A saxophone mouthpiece pushes onto the end of the neck, and the player slides it in or out to tune. Design the layer between the two.

- The neck is a brass tube, 13.5 mm outside at its tip and 13.9 mm at a point 38 mm back. That length is free for this part.
- Mouthpieces have a straight shank bore, anywhere from 15.7 to 16.2 mm.
- The joint must be airtight at 0.025 bar, grip well enough not to turn in play, and still move by hand.
- It gets wet with breath and is greased.
- It wears, and a repairer must be able to replace it.
- One per instrument, 600 a year.

The bores differ by 0.5 mm, so the layer has to squash and recover. Cork does that, takes grease, and is easily scraped off and renewed.

It is 1.4 mm thick and follows the neck's taper, which makes the outside 16.4 mm at the tip and 16.8 mm at the root. That squeezes it by at least 0.1 mm in a 16.2 mm bore, and the grip grows as the mouthpiece goes on. At 1.2 mm thick, it would meet such a bore only half way along; even 25 mm on, the bore would squeeze it by only 0.03 mm at its mouth and be loose at the neck's tip. In a 15.7 mm bore the full thickness would be squeezed by 0.55 mm at the root, or 39%, so for smaller bores it is sanded down to fit the player's mouthpiece. The smallest takes 0.25 mm off, which leaves 1.15 mm of cork and the same squeeze as in the largest. A cork that was sanded for a small bore must be renewed for a large one.

It covers the full 38 mm, to leave room for tuning. Since the neck is a cone, the cork is cut from flat sheet as a fan, wrapped round and glued on after plating.

The part in OpenSCAD (millimetres):

```openscad
// Neck cork. z = 0 is its root, 38 mm back from the neck's tip, and z runs toward the tip.

$fn = 96;

cork_length = 38;
cork_thick = 1.4;  // mouthpiece face: the cork rises from 16.4 to 16.8 mm, for a 16.2 mm shank bore, and is sanded down for smaller ones
neck_radii = [12, 11.8, 9.3, 6.95, 6.75];  // outside, in order toward the tip; the cork sits between the last two
gap = 0.05;  // filled by solder or glue

root = neck_radii[3] + gap;
tip = neck_radii[4] + gap;

// A piece turned about z from its [radius, z] outline.
module turned(profile) {
    rotate_extrude()
        polygon(profile);
}

turned([[root, 0], [root + cork_thick, 0], [tip + cork_thick, cork_length], [tip, cork_length]]);
```
